Design the roof of a hexagonal drawing robot for children; heights are from the floor, with the nose toward -y. It closes a base whose rim lies at z 32.2, 22.4 mm outside a hexagon with corners (±39.8, -22.5), (±39.8, 23.3), (0, -45.5) and (0, 46.3); a lip 1.5 mm high stands on the rim, 20.2 to 21.25 mm out. The bumpers' six tabs pass through notches in the rim and reach up to z 32.3; the roof's edge keeps them down. Screws of 2.5 mm come up through bosses that end at z 29, at (±36.5, -44) and (±41, 42). From below the roof takes a light cross with arms 7.2 mm wide that reach x ±57.8 and y 64.8, two rhombic eyes 14.8 mm wide at (±24.5, -45.6) and a button at (0, -55) in the cross's collar of 10.6 × 18.4 mm, all bearing at z 41, plus ten 5 × 3 mm magnets at (±15.5, ±16.5), (±46.5, ±16.5) and (±15.5, 52) that hold accessories. Fingers are sensed through it. A child leans on it with 100 N, and it may fall 0.75 m. 50,000 a year.

Leaning children and falls call for a tough plastic, so the cover is moulded in PC-ABS. The roof is 2 mm thick, thin enough to sense a finger through.

The openings for cross, eyes and button weaken it. Each therefore has a lip round it that reaches down to z 41, which stiffens the edge and gives the inserts their seat. The openings clear the inserts by about 0.2 mm.

Cross and button are never taken out, so 2 mm pegs pass through them and are heat-staked to 3.4 mm heads. Four more pegs locate the eyes, which are welded on ultrasonically; the weld's melt ridges are not drawn and must be added before the mould is made.

The magnets are glued into pockets that open only downward, under 2.5 mm of plastic, which thins to about 1.6 mm over the two rearmost, so none can come out on the child's side.

Four bosses reach down to z 29 and are cored for the screws. Ribs tie them to the wall. A rebate fits over the base's lip with 0.1 mm to spare sideways; in height there is none, as the roof rests on the lip and on the base's bosses. Whether the roof bears 100 N is to be tested.

CAD program (CadQuery, mm):

```python
"""Top cover."""

import math
import cadquery as cq

SIDES = (1, -1)  # left, right
DRAFT = 0.6
WALL = 2.2
RIB = 1.6
CORE = 39.8
CORE_TIP = CORE * math.tan(math.radians(30))
REAR_SHOULDER = 23.3
BODY_SHOULDER = 22.5
SEAM = 32.2
HEIGHT = 45
CEILING = HEIGHT - 2
LEDGE = 41  # bezel, eyes and button bear against the top here
FLANGE = LEDGE - 1.4
SEAM_R = 22.4
SEAM_GAP, LIP_H, LIP_T = 0.2, 1.5, 1.05
FLAT_R, BRIM_R, BRIM_Z, BRIM_EDGE = 12, 22.25, 42.1, 1.3
CASE_SCREWS = [(s * x, y) for x, y in ((36.5, -44), (41, 42)) for s in SIDES]
BOSS_JOINT = 29
ARM_W = 7.2
CROSS_BLEND = 15.5
CROSS_EDGE = 1.8
SIDE_ARM, REAR_ARM = 57.8, 64.8
BUTTON_Y = -55
COLLAR = (18.4, 10.6)
COLLAR_BLEND = 3
BUTTON_PEG = (9.5, -40)
BUTTON_T = 1.1
EYE_AT = (24.5, -45.6)
EYE_W = 14.8
EYE_CORNER = 5.8
SOCKET_EDGE = 0.85
EYE_EARS = [(30.3, -34.4), (14, -49.6)]
BEZEL_EARS = [(s * x, y) for x, y in ((53, 7.3), (7.3, 56), (7.3, -28)) for s in SIDES]
PEG_D = 2
STAKE_D = 3.4
STAKE_H = 0.7
STUD_MAGNETS = [(s * x, y) for x, y in ((15.5, 16.5), (15.5, -16.5), (46.5, 16.5), (46.5, -16.5), (15.5, 52)) for s in SIDES]
STUD_D, STUD_H, STUD_Z = 5, 3, 42.5


def both_sides(*points):
    return [(s * x, y) for x, y in points for s in SIDES]


def lean(height):
    """How far a drafted wall leans over a height."""
    return abs(height) * math.tan(math.radians(DRAFT))


def drafted(outline, grow, root, tip):
    """Carries an outline from the height root to the height tip, narrowing by the draft."""
    wires = [outline(grow, root).val(), outline(grow - lean(tip - root), tip).val()]
    return cq.Solid.makeLoft(wires, True)


def cones(points, r0, r1, z0, z1):
    cone = cq.Solid.makeCone(r0, r1, z1 - z0)
    return cq.Workplane(origin=(0, 0, z0)).pushPoints(points).eachpoint(lambda loc: cone.moved(loc), True)


def posts(points, d, root, tip):
    """Drafted round posts, or cored holes, d across at the tip."""
    wide, narrow = d / 2 + lean(tip - root), d / 2
    if tip > root:
        return cones(points, wide, narrow, root, tip)
    return cones(points, narrow, wide, tip, root)


def rounds(points, d, z0, z1):
    return cq.Workplane(origin=(0, 0, z0)).pushPoints(points).circle(d / 2).extrude(z1 - z0)


def section(points, corners=()):
    """A closed section (radius, height) in the XZ plane. Corners are (number, radius)."""
    sketch = cq.Sketch().polygon([*points, points[0]])
    for k, r in corners:
        sketch = sketch.reset().vertices(cq.selectors.NearestToPointSelector((*points[k], 0))).fillet(r)
    return sketch.reset().faces().val().moved(cq.Location((0, 0, 0), (1, 0, 0), 90))


def hexagon(profile):
    """Carries a section along the six flats and round the six corners, and fills the middle."""
    corners = [(CORE, -BODY_SHOULDER), (CORE, REAR_SHOULDER), (0, REAR_SHOULDER + CORE_TIP),
               (-CORE, REAR_SHOULDER), (-CORE, -BODY_SHOULDER), (0, -BODY_SHOULDER - CORE_TIP)]
    solids = []
    for k, (x, y) in enumerate(corners):
        corner, following = cq.Vector(x, y, 0), cq.Vector(*corners[(k + 1) % 6], 0)
        face = profile.moved(cq.Location((x, y, 0), (0, 0, 1), 60 * k))
        solids.append(cq.Solid.extrudeLinear(face, following - corner))
        solids.append(cq.Solid.revolve(face, 60, corner, corner - cq.Vector(0, 0, 1)))
    heights = [v.Z for v in profile.Vertices() if v.X < 1e-3]
    middle = (
        cq.Workplane(origin=(0, 0, min(heights)))
        .polyline(corners).close()
        .extrude(max(heights) - min(heights))
    )
    return cq.Workplane(obj=middle.val().fuse(*solids, glue=True).clean())


def cross_outline(grow, z):
    """The light cross with the button's collar at its front end."""
    w = ARM_W / 2 + grow
    blend = ARM_W / 2 + CROSS_BLEND
    side, rear = SIDE_ARM - ARM_W / 2, REAR_ARM - ARM_W / 2
    # The collar's round ends, and the blends between collar and arm
    r = COLLAR[1] / 2 + grow
    half = (COLLAR[0] - COLLAR[1]) / 2
    back, front = BUTTON_Y + half, BUTTON_Y - half
    reach, across = COLLAR[1] / 2 + COLLAR_BLEND, ARM_W / 2 + COLLAR_BLEND
    along = math.sqrt(reach**2 - across**2)
    neck_x, neck_y = across * r / reach, back + along * r / reach
    return (
        cq.Workplane(origin=(0, 0, z))
        .moveTo(blend, w)
        .lineTo(side, w)
        .tangentArcPoint((side, -w), relative=False)
        .lineTo(blend, -w)
        .tangentArcPoint((w, -blend), relative=False)
        .lineTo(w, back + along)
        .tangentArcPoint((neck_x, neck_y), relative=False)
        .tangentArcPoint((r, back), relative=False)
        .lineTo(r, front)
        .tangentArcPoint((-r, front), relative=False)
        .lineTo(-r, back)
        .tangentArcPoint((-neck_x, neck_y), relative=False)
        .tangentArcPoint((-w, back + along), relative=False)
        .lineTo(-w, -blend)
        .tangentArcPoint((-blend, -w), relative=False)
        .lineTo(-side, -w)
        .tangentArcPoint((-side, w), relative=False)
        .lineTo(-blend, w)
        .tangentArcPoint((-w, blend), relative=False)
        .lineTo(-w, rear)
        .tangentArcPoint((w, rear), relative=False)
        .lineTo(w, blend)
        .tangentArcPoint((blend, w), relative=False)
        .close()
    )


def eye_outline(side, grow, z):
    """A rounded rhomb whose sides run with the robot's flank and with its front flat."""
    half, slope = EYE_W / 2 - EYE_CORNER, math.tan(math.radians(30))
    rise = half / math.cos(math.radians(30))
    corners = [(side * (EYE_AT[0] + i * half), EYE_AT[1] + i * half * slope + j * rise) for i, j in ((1, -1), (1, 1), (-1, 1), (-1, -1))]
    return cq.Workplane(origin=(0, 0, z)).polyline(corners).close().offset2D(EYE_CORNER + grow)


def left_eye(grow, z):
    return eye_outline(1, grow, z)


def right_eye(grow, z):
    return eye_outline(-1, grow, z)


def wall_tie(point, width, root, tip):
    """A rib from a boss straight into the nearest wall."""
    x, y = point
    sin, cos = math.sin(math.radians(30)), math.cos(math.radians(30))
    apex = CORE_TIP + (REAR_SHOULDER if y > 0 else BODY_SHOULDER)
    length = SEAM_R - WALL / 2 - 0.3 - (abs(x) * sin + (abs(y) - apex) * cos)
    out = (math.copysign(sin, x), math.copysign(cos, y), 0)
    return (
        cq.Workplane(cq.Plane((x, y, root), out, (0, 0, -1)))
        .center(length / 2, 0)
        .rect(length, width)
        .extrude(root - tip, taper=DRAFT)
    )


def on_rim(edge, opening):
    """Whether an edge runs round the upper mouth of an opening."""
    middle = cq.Vertex.makeVertex(*edge.positionAt(0.5).toTuple())
    return edge.BoundingBox().zmin > LEDGE and middle.distance(opening) < 1e-3


foot, inner = SEAM + SEAM_GAP, SEAM_R - WALL
rebate = inner + LIP_T + 0.1
outside = section([(0, foot), (SEAM_R, foot), (BRIM_R, BRIM_Z), (FLAT_R, HEIGHT), (0, HEIGHT)], corners=[(2, BRIM_EDGE), (3, 8)])
inside = section([(0, SEAM), (rebate, SEAM), (rebate - 0.04, SEAM + LIP_H), (inner, SEAM + LIP_H), (inner - 0.1, LEDGE),
                  (FLAT_R + 6.5, LEDGE), (FLAT_R - 0.3, CEILING), (0, CEILING)])

room = hexagon(inside)
for outline in (cross_outline, left_eye, right_eye):
    room = room.cut(outline(RIB, LEDGE).extrude(HEIGHT - LEDGE))  # a lip round each opening

top = hexagon(outside)
for outlines, edge_r in (([cross_outline], CROSS_EDGE), ([left_eye, right_eye], SOCKET_EDGE)):
    opening = cq.Compound.makeCompound([drafted(o, 0.25, HEIGHT + 1, SEAM) for o in outlines])
    top = top.cut(opening)
    top = top.edges().filter(lambda e: on_rim(e, opening)).fillet(edge_r)
top = top.cut(room)

# Bosses for the case screws
top = top.union(posts(CASE_SCREWS, 5.2, BRIM_Z + 0.2, BOSS_JOINT))
for p in CASE_SCREWS:
    top = top.union(wall_tie(p, 4.2, LEDGE + 0.8, SEAM + LIP_H + 0.1))
pilot_d, pilot_floor, lead_in = 2.15, LEDGE + 0.3, 0.3
top = top.cut(posts(CASE_SCREWS, pilot_d - 2 * lean(pilot_floor - BOSS_JOINT), BOSS_JOINT, pilot_floor))
top = top.cut(cones(CASE_SCREWS, pilot_d / 2 + lead_in, pilot_d / 2 - lead_in, BOSS_JOINT, BOSS_JOINT + 2 * lead_in))

# Pockets for the accessory magnets
top = top.union(posts(STUD_MAGNETS, STUD_D + 2.4, CEILING + 0.1, STUD_Z - STUD_H + 0.6))
top = top.cut(rounds(STUD_MAGNETS, STUD_D + 0.1, STUD_Z - STUD_H, STUD_Z))

# Pegs locate the eyes, and are heat-staked over bezel and button
button_pegs, eye_pegs = both_sides(BUTTON_PEG), both_sides(*EYE_EARS)
top = top.union(posts(BEZEL_EARS + button_pegs + eye_pegs, PEG_D + 1.6, CEILING + 0.05, LEDGE))
top = top.union(posts(eye_pegs, PEG_D, LEDGE, FLANGE))
for places, under in ((BEZEL_EARS, FLANGE), (button_pegs, LEDGE - BUTTON_T)):
    top = top.union(posts(places, PEG_D, LEDGE, under))
    top = top.union(rounds(places, STAKE_D, under - STAKE_H, under))

result = top
```
